At the back of a drone's round air intake sits a survey camera, and this part holds it there while about 5 m³/h of cooling air passes. Measure depth from the intake's mouth along its axis. The seat is a ring at 16 mm depth, inside a 66 mm bore and round a 51 mm hole, with three M2 threads on a 58 mm circle; the part goes in from the front. The camera board is 32 mm square with holes on 28 mm. Its front face belongs at 38 mm depth, and its lens, 14 mm across, reaches 16 mm forward. Stray light from the surroundings must not reach the lens. Twenty a year are needed.

The part is a flanged cup, small and lightly loaded, so I print it from PETG filament, standing on its flange with supports under the floor. Black material alone doesn't keep reflections out of the lens: PETG prints glossy, and a glossy wall mirrors low light into it. As printed, the cup misses that need, so its inside and the front of its flange must be painted matt black before the camera goes in.

The flange is 65.2 mm across and 2.4 mm thick, and rests on the ring with three M2 screws. The 50.4 mm body passes through the hole with 0.3 mm of play all round.

The floor lies at 32 mm depth, with a 16 mm hole that leaves 1 mm round the lens. Four posts, 6 mm high, carry the board on tapping screws in 1.7 mm holes. Their height does two jobs: it puts the board at 38 mm, and it leaves a gap through which air escapes sideways behind the floor.

Four slots of 16 x 9 mm round the lens let the air in. Together they open about 500 mm², so 5 m³/h flows at under 3 m/s.

The model, in build123d:

```python
"""Camera cup. Carries the survey camera at the back of the intake, and lets the cooling air in. Its inside is painted matt black."""

import math
from build123d import *

def sin(a): return math.sin(math.radians(a))


def cos(a): return math.cos(math.radians(a))


LOW = (Align.CENTER, Align.CENTER, Align.MIN)
SIDES = (-1, 1)  # left, right
PRINTED_M2 = 2.5


def both(points):
    """Each point on the left and on the right."""
    return [(p[0], s * p[1], *p[2:]) for p in points for s in SIDES]


WALL = 2
THROAT_R = 33
LIP_R = 25.5
MOUTH_DEPTH = 16
CUP_SCREW_R = 29
CUP_DEPTH, CUP_FLANGE, SURVEY_DEPTH, SURVEY_PITCH = 32, 2.4, 38, 28


def at_height(points, z):
    return [(x, y, z) for x, y in points]


def cup_screws():
    return [(CUP_SCREW_R * cos(a), CUP_SCREW_R * sin(a)) for a in (90, 210, 330)]


def survey_screws():
    return both([(s * SURVEY_PITCH / 2, SURVEY_PITCH / 2) for s in SIDES])


rim = LIP_R - 0.3
with BuildPart() as cup:
    with BuildSketch(Plane.XZ):
        Polygon((rim - WALL, MOUTH_DEPTH - CUP_FLANGE), (THROAT_R - 0.4, MOUTH_DEPTH - CUP_FLANGE), (THROAT_R - 0.4, MOUTH_DEPTH), (rim, MOUTH_DEPTH), (rim, CUP_DEPTH - 1), (rim - 1, CUP_DEPTH),
                (8, CUP_DEPTH), (8, CUP_DEPTH - WALL), (rim - WALL, CUP_DEPTH - WALL), align=None)
    revolve(axis=Axis.Z)
    with Locations(*at_height(survey_screws(), CUP_DEPTH)):
        Cylinder(2.8, SURVEY_DEPTH - CUP_DEPTH, align=LOW)
    with Locations(*at_height(survey_screws(), SURVEY_DEPTH)):
        Hole(0.85, 6.5)
    with BuildSketch(Plane.XY.offset(CUP_DEPTH)):
        with PolarLocations(16, 4):
            SlotOverall(16, 9, rotation=90)
    extrude(amount=-WALL, mode=Mode.SUBTRACT)
    with Locations(*at_height(cup_screws(), MOUTH_DEPTH)):
        Hole(PRINTED_M2 / 2, 3)

result = cup.part
```
